Housing for the controls on top of a robotic mower, out in sun and rain. 4,000 a year. Datum: centre line, rear axle, ground; places (x, ahead), mm.

- It fits over a kerb that at height 189 is 81.4 wide, 99.8 to 212.2 ahead, corners 11.2, leaning in 1° from there up. A seal round the kerb needs a wall 1.6 outside it. The surrounding cover's top is level at 210.5 as far as 50 ahead, bends down on a radius of 700 to 140 ahead, then falls at 7.3°.
- Lid seat at height 191, 3.5 thick; 3.5 × 13 tapping screws from below at (±31, 110), (±31, 202).
- Stop cap: 43 across at (0, 174), crown at 226.5, stroke 3. Its 7.85 stem runs in a bush 10 across and 7.5 long over all, with a 15 flange, underside at 220.5; an O-ring 7.5 × 1.3 under the bush seals the stem. A spring round the bush, 19 across, 16.4 inside and 11 long as fitted, lifts the cap. A plunger 17 long, 13.7 across at its top and 14.3 at its foot, runs below from 211. A palm may strike with 150 N.
- Circuit board: top at 208.5, 2.9 tapping screws at (±13, 136), a hole 19.5 across at (0, 174) for the plunger's tube.
- Keys (±25, 125), (±25, 148); lamps 3 across at (0, 125), (0, 146), (±9, 146); rain electrodes M2.5 at (±5, 203).
- A film covers the top.

Everything here hangs from one roof, so I mould the pod in one piece. ASA keeps its colour and gloss in sunlight.

The shell is about 89 × 120 mm with walls near 2.4 mm. Its lower edge follows the cover. Four bosses reach down to the lid's seat at 191 mm, so their screws don't show.

The stop cap sits in a well 44 mm across, with its floor at 213.5 mm. Rain collects there, so a drain 10 × 5 mm leads out through the left side, widening and falling on the way. A boss in the well holds the bush. Its end face, 14.4 over 10.6 mm, has 75 mm², so a 150 N blow makes 2 MPa. The floor round it works harder: 2.5 mm thick, 44 mm across and taken as freely held at its rim, it bends to 1.2 × 150 / 2.5² = 29 MPa under a centred blow, against ASA's strength of 40 MPa or more. A tube below guides the plunger, and the long guidance keeps an off-centre push from jamming the cap. But it passes the tilt on to the floor: a blow 20 mm off centre adds 2.6 × 150 × 20 / (22 × 2.5²) = 57 MPa, 86 MPa in all, and the floor as drawn may crack. Round the tube it must become 4 mm thick, grown downward to 209.5, which still clears the board by 1 mm; the same blow then makes 11 + 22 = 33 MPa.

The film lies in a recess inside a raised, rounded rim that protects its edge. Four notches let water off. Keys get 16 mm openings under the film. Short bosses set the board's height.

The model, in build123d:

```python
"""Keypad pod. The origin lies on the ground under the rear axle; ahead is -y, and the mower's left is +x."""

import functools
import math
from build123d import *

DRAFT = math.tan(math.radians(1))  # on walls
SLIGHT = math.tan(math.radians(0.6))  # on ribs, bosses and bores
MID_D = 3.5
MID_L = 13
MID_PILOT = 2.8
MID_BOSS = 7
SMALL_PILOT = 2.3
SMALL_BOSS = 6
BUSH_OD = 10
BUSH_L = 7.5
BUSH_T = 1
STEM_BORE = 8.3
CROWN = [(-90, 188, 0), (-42, 188, 12), (2, 210.5, 110), (95, 210.5, 700), (262, 189, 400), (330, 174, 0)]  # ahead, height, radius
POD = [(44.5, 96, 15), (44.5, 216, 15)]
POD_Z, POD_WALL, POD_ROOF = 222, 2.5, 3
BEAD_H, SCUPPER_X, SCUPPER_W = 1, 27, 2  # the raised rim round the film, and the four notches that let the rain off
SEAT_Z = 191
POD_SCREWS, POD_CORING_Z = [(31, 110), (31, 202)], 205  # their bosses are cored from under the film
FILM_IN = 4
FILM_T = 0.2
KEYS, KEY_HOLE = [(25, 125), (25, 148)], 16
LAMPS, LAMP_HOLE = [(0, 125), (-9, 146), (0, 146), (9, 146)], 3
RAIN_X = 5
RAIN_AHEAD = 203
RAIN_HOLE = 2.7
BOARD_T = 1.6
KEYPAD_Z = 206.9
KEYPAD_SCREW = (13, 136)
STOP_AHEAD, STOP_D, STOP_Z, STOP_T, STOP_TRAVEL = 174, 43, 226.5, 2, 3
STOP_FLOOR_Z = 213.5
STOP_BOSS = 14.4
STOP_GLAND = 1.7
PLUNGER_L = 17
TUBE_BORE = 14.2
TUBE_D = 18.2
SPOUT_W, SPOUT_H = 10, 5  # the well drains through the pod's left side
STOP_END_Z = STOP_FLOOR_Z - POD_WALL
STOP_BUSH_Z = STOP_Z - STOP_T - STOP_TRAVEL - BUSH_T  # the stroke ends on the bush's flange
STOP_GLAND_Z = STOP_BUSH_Z + BUSH_T - BUSH_L - STOP_GLAND
UP = (Align.CENTER, Align.CENTER, Align.MIN)
SIDE = Plane((0, 0, 0), x_dir=(0, -1, 0), z_dir=(-1, 0, 0))  # sketches on it are (ahead, height)
CUT = Mode.SUBTRACT


def both(half):
    """The left half's corners or places, followed by their twins on the right."""
    return [*half, *[(-p[0], *p[1:]) for p in reversed(half) if p[0]]]


def moved(corners, inset):
    """An outline with its sides moved inward, all alike or each by its own amount; the radii follow."""
    count = len(corners)
    insets = inset if isinstance(inset, list) else [inset] * count
    points = [Vector(u, v) for u, v, _ in corners]
    sense = math.copysign(1, sum(points[k - 1].cross(points[k]).Z for k in range(count)))
    result = []
    for k, (point, corner) in enumerate(zip(points, corners)):
        before, after = (point - points[k - 1]).normalized(), (points[(k + 1) % count] - point).normalized()
        turn = before.cross(after).Z
        point += (after * insets[k - 1] - before * insets[k]) * (sense / turn)
        shrink = math.copysign(1, turn * sense) * (insets[k - 1] + insets[k]) / 2
        result.append((point.X, point.Y, corner[2] and max(corner[2] - shrink, 1)))
    return result


def rounded(corners):
    """The face inside corners (u, v, radius)."""
    points, runs = [Vector(u, v) for u, v, _ in corners], []
    for k, (point, (_, _, radius)) in enumerate(zip(points, corners)):
        before, after = (point - points[k - 1]).normalized(), (points[(k + 1) % len(points)] - point).normalized()
        half = math.acos(before.dot(after)) / 2
        reach, bulge = radius * math.tan(half), radius * (1 / math.cos(half) - 1)
        runs.append((point - before * reach, point + (after - before).normalized() * bulge, point + after * reach))
    edges = []
    for k, run in enumerate(runs):
        edges.append(Edge.make_line(runs[k - 1][2], run[0]))
        if corners[k][2]:
            edges.append(Edge.make_three_point_arc(*run))
    return Face(Wire(edges))


def plan(corners, z, inset=0):
    """A level sketch of an outline at height z."""
    return rounded([(x, -ahead, r) for x, ahead, r in moved(corners, inset)]).moved(Pos(0, 0, z))


def walls(corners, z0, z1, inset=0, lean=DRAFT, mode=Mode.ADD):
    """A drafted prism from z0, where it has that inset, narrowing toward z1."""
    loft([plan(corners, z0, inset), plan(corners, z1, inset + abs(z1 - z0) * lean)], ruled=True, mode=mode)


def posts(places, d, z0, z1, lean=SLIGHT, mode=Mode.ADD):
    """Round bosses or holes, d across at z0 and widening toward z1."""
    wide = d + 2 * abs(z1 - z0) * lean
    with Locations(*[(x, -ahead, min(z0, z1)) for x, ahead, *_ in places]):
        if lean:
            Cone(*((d / 2, wide / 2) if z0 < z1 else (wide / 2, d / 2)), abs(z1 - z0), align=UP, mode=mode)
        else:
            Cylinder(d / 2, abs(z1 - z0), align=UP, mode=mode)


def holes(places, d, z0, z1):
    posts(places, d, z0, z1, 0, CUT)


def pilots(places, d, mouth, floor, mode=CUT):
    """Cored holes for tapping screws, d across at the mouth."""
    posts(places, d, mouth, floor, -SLIGHT, mode)


def box(x0, x1, rear, front):
    return [(x0, rear, 0), (x1, rear, 0), (x1, front, 0), (x0, front, 0)]


@functools.cache
def under_crown(depth):
    """All that lies more than depth under the cover's top face."""
    with BuildPart() as body:
        extrude(SIDE * rounded(moved([*CROWN, (CROWN[-1][0], 100, 0), (CROWN[0][0], 100, 0)], depth)), 170, both=True)
    return body.part


@functools.cache
def pod_room():
    with BuildPart() as room:
        walls(both(POD), SEAT_Z - 2, POD_Z - POD_ROOF, POD_WALL - 0.3)
        posts([(0, STOP_AHEAD)], STOP_D + 1 + 2 * POD_WALL, STOP_END_Z, POD_Z, DRAFT, CUT)
        walls(box(0, POD[0][0], STOP_AHEAD - SPOUT_W / 2 - POD_WALL, STOP_AHEAD + SPOUT_W / 2 + POD_WALL), STOP_END_Z, POD_Z, lean=-DRAFT, mode=CUT)
    return room.part


@functools.cache
def stop_well():
    with BuildPart() as well:
        posts([(0, STOP_AHEAD)], STOP_D + 1, STOP_FLOOR_Z, POD_Z + 1, DRAFT)
    return well.part


@functools.cache
def spout(end):
    """The well's drain, from its wall out to x = end; it widens and falls on the way."""
    start, mouth = STOP_D / 2 - 1, [(STOP_AHEAD + u, STOP_FLOOR_Z + v, 0) for u, v, _ in box(-SPOUT_W / 2, SPOUT_W / 2, 0, SPOUT_H)]
    with BuildPart() as drain:
        loft([(SIDE * rounded(moved(mouth, (start - x) * DRAFT))).moved(Pos(x, 0, 0)) for x in (start, end)], ruled=True)
    return drain.part


roof, stop, board_top = POD_Z - POD_ROOF, [(0, STOP_AHEAD)], KEYPAD_Z + BOARD_T
rain = both([(RAIN_X, RAIN_AHEAD)])
with BuildPart() as pod:
    walls(both(POD), SEAT_Z, POD_Z + BEAD_H, -0.2)
    fillet(pod.edges().group_by(Axis.Z)[-1], 2.5)
    add(under_crown(0), mode=CUT)
    add(pod_room(), mode=CUT)
    # The film lies inside a rounded rim with four notches
    extrude(plan(both(POD), POD_Z - FILM_T, FILM_IN - 0.2), 2 * BEAD_H, dir=(0, 0, 1), mode=CUT)
    fillet(pod.faces().sort_by(Axis.Z)[-1].inner_wires()[0].edges(), 0.8)
    for x in (-SCUPPER_X, SCUPPER_X):
        walls(box(x - SCUPPER_W / 2, x + SCUPPER_W / 2, POD[0][1] - 1, POD[1][1] + 1), POD_Z - FILM_T, POD_Z + 2 * BEAD_H, lean=-0.2, mode=CUT)
    # The stop cap's well and its drain; the seat of bush and O-ring; the plunger's tube
    add([stop_well(), spout(POD[0][0] + 1)], mode=CUT)
    posts(stop, STOP_BOSS, STOP_BUSH_Z, STOP_FLOOR_Z - 1, DRAFT)
    holes(stop, BUSH_OD, STOP_GLAND_Z, STOP_BUSH_Z)
    posts(stop, BUSH_OD, STOP_BUSH_Z - 0.6, STOP_BUSH_Z, 0.5, CUT)
    holes(stop, STEM_BORE, STOP_END_Z, STOP_GLAND_Z)
    posts(stop, TUBE_D, STOP_END_Z - PLUNGER_L - STOP_TRAVEL, STOP_END_Z)
    posts(stop, TUBE_BORE, STOP_END_Z, SEAT_Z - 1, mode=CUT)
    # Bosses for the lid, the keypad board and the rain electrodes
    posts(both(POD_SCREWS), MID_BOSS, SEAT_Z, roof + 1)
    pilots(both(POD_SCREWS), MID_PILOT, SEAT_Z - 1, SEAT_Z + MID_L - 1)
    posts(both(POD_SCREWS), MID_D, POD_CORING_Z, POD_Z, mode=CUT)
    posts(both([KEYPAD_SCREW]) + rain, SMALL_BOSS, board_top, roof + 1)
    pilots(both([KEYPAD_SCREW]), SMALL_PILOT, board_top - 1, roof)
    posts(rain, RAIN_HOLE, roof, board_top - 1, mode=CUT)
    holes(rain, RAIN_HOLE, roof, POD_Z)
    # Openings under the film
    holes(both(KEYS), KEY_HOLE, roof - 1, POD_Z)
    holes(LAMPS, LAMP_HOLE, roof - 1, POD_Z)

result = pod.part
```
